On a hoist's spool, a gear is pressed onto each end of the shaft, with a ball bearing outside it. This part keeps the two apart and turns with them. There are two in each hoist, 1,000 a year.

Distances run along the shaft from its middle:

- The gear's outer face lies at 30.5 mm. Its bore is a hexagon, about 25 mm over the corners.
- The bearing, a 6804, starts at 37 mm. Its inner ring ends at 23.8 mm diameter; the standing outer ring begins at 24.3 mm.
- The shaft between them is 20 mm across.
- Leave about 0.1 mm of end play.
- Small pins on one gear pass round the shaft and leave a clear circle of 31 mm.
- Only light side forces from the strap act along the shaft.

The two ends want different diameters. At the gear, the ring must reach past the hexagon's corners to find a full, flat face, so it is 28 mm across; that also stays inside the pins' circle. At the bearing it may touch only the ring that turns, so the last millimetre steps down to 23.5 mm. The larger diameter then stays at least 1 mm away from the standing ring, even with the end play taken up.

The length is 37 − 30.5 − 0.1 = 6.4 mm. The bore is 20.2 mm, which slides over the bearing's seat without a fit of its own.

With so little force, 6061 is strong enough and cuts fast. Turning and boring in one set-up keep bore and nose concentric, and the same ring serves both ends of the spool.

CAD program (FreeCAD, mm):

```python
"""Gear spacer. z = 0 is its face at the gear, 30.5 mm from the shaft's middle; z runs out to the bearing."""

import FreeCAD as App
import Part
from FreeCAD import Vector

B6804 = (20, 32, 7)
END_PLAY = 0.1
GEAR_T = 10
CORE_L = 41
SEAT_Y = 44
SPACER_D = 28

GEAR_FACE = CORE_L / 2 + GEAR_T

length = SEAT_Y - B6804[2] - GEAR_FACE - END_PLAY
part = Part.makeCylinder(SPACER_D / 2, length - 1)
rim = [e for e in part.Edges if abs(e.CenterOfMass.z - (length - 1)) < 1e-6]
part = part.makeChamfer(0.5, rim)
part = part.fuse(Part.makeCylinder(11.75, length)).removeSplitter()
part = part.cut(Part.makeCylinder(B6804[0] / 2 + 0.1, length + 2, Vector(0, 0, -1)))

result = part
Part.show(result)
```
